- Job: closes the top of a steel rack case 430 wide. For service it slides back and lifts off.
- Datum: middle of the case's lower front edge; x right, y back, z up. Sizes in mm.
- Case rims: flat tops at z 175.8, upright outer faces at x ±213.4. Below z 156 the case's sides are at x ±215; between there and z 163 they slope in.
- Slots in both rims, 3.8 wide, centred at z 168.7. They run from y 113 to 128 and from 471 to 486; notches 10 long, open at the top, are centred on y 128 and 486.
- M3 threads in both rims at y 147, z 168.7.
- The front frame ends at y 24; a flange at z 175.8 lies behind it, to y 36. The rear wall's face is at y 598.3.
- Nothing above z 177 or outside x ±215.
- It is earthed through the rims. Indoors, dry.
- 3,000 a year.

The rims and the height limit leave exactly 1.2 for the top, so I use 1.2 galvanised sheet, punched and folded. Its underside stays bare where it lies on the rims, and that earths it.

Three skirts hang down to z 163, just above the step in the case's sides. The side skirts are flush with the case at ±215 and have 0.4 of play on the rims. They stop short of the rear corners, so that each skirt folds freely. The sheet starts at y 24.5 and the rear skirt's inside is at 598.8, which leaves 0.5 at each end.

Holes of 3.5 at y 116 and 474 take press-in pegs, which enter the notches and slide 12 forward into the slots. One countersunk M3 hole in each side skirt, at y 147, takes the screw that stops the cover sliding back. The screws are the small-head kind, 5 across, so the heads end flush; a standard M3 head, 5.5 across and up to 1.65 high, would sink only 1.0 and stand up to 0.65 proud.

CAD program (OpenSCAD, mm):

```openscad
// Cover.

$fn = 96;

T = 1.2;                                // thickness and inside bend radius
R = 1.2;
BEND = T + R;
M3_CLEAR = 3.4;
SINK_M3 = [5, M3_CLEAR];
SIDES = [-1, 1];
WIDTH = 430;
HEIGHT = 177;
DEPTH = 600;
FRAME_DEPTH = 24;
COVER_GAP = 0.5;                        // to the frame, and to the rear wall
OUTER = WIDTH / 2;
RIM_HOLE_Z = 168.7;
SKIRT_Z = 163;
COVER_SCREW_Y = 147;
PEG_HOLE = 3.5;
PEG_Y = [116, 474];

front = FRAME_DEPTH + COVER_GAP;
head = SINK_M3[0];
shank = SINK_M3[1];
eps = 0.01;

// points of a quarter bend, centred at height HEIGHT - BEND
function bend(x, r, from, to) = [
    for (i = [0 : $fn / 4])
        let (a = from + (to - from) * i / ($fn / 4))
        [x + r * cos(a), HEIGHT - BEND + r * sin(a)]
];

// top with the two side skirts
module top() {
    translate([0, DEPTH - BEND, 0])
        rotate([90, 0, 0])
            linear_extrude(DEPTH - BEND - front)
                polygon(concat(
                    [[-OUTER, SKIRT_Z]],
                    bend(BEND - OUTER, BEND, 180, 90),
                    bend(OUTER - BEND, BEND, 90, 0),
                    [[OUTER, SKIRT_Z], [OUTER - T, SKIRT_Z]],
                    bend(OUTER - BEND, R, 0, 90),
                    bend(BEND - OUTER, R, 90, 180),
                    [[T - OUTER, SKIRT_Z]]
                ));
}

// top with the rear skirt
module rear() {
    rotate([90, 0, 90])
        linear_extrude(2 * (OUTER - BEND), center = true)
            polygon(concat(
                [[front, HEIGHT]],
                bend(DEPTH - BEND, BEND, 90, 0),
                [[DEPTH, SKIRT_Z], [DEPTH - T, SKIRT_Z]],
                bend(DEPTH - BEND, R, 0, 90),
                [[front, HEIGHT - T]]
            ));
}

module hole(d) {
    translate([0, 0, -T - eps])
        cylinder(d = d, h = T + 2 * eps);
}

// 90 degree countersink
module csk_hole() {
    sink = (head - shank) / 2;
    hole(shank);
    translate([0, 0, -sink])
        cylinder(r1 = shank / 2, r2 = head / 2 + eps, h = sink + eps);
}

module cover() {
    difference() {
        union() {
            top();
            rear();
        }

        // peg holes and countersunk screw holes in the side skirts
        for (s = SIDES) {
            for (y = PEG_Y)
                translate([s * OUTER, y, RIM_HOLE_Z])
                    rotate([0, s * 90, 0])
                        hole(PEG_HOLE);
            translate([s * OUTER, COVER_SCREW_Y, RIM_HOLE_Z])
                rotate([0, s * 90, 0])
                    csk_hole();
        }
    }
}

cover();
```
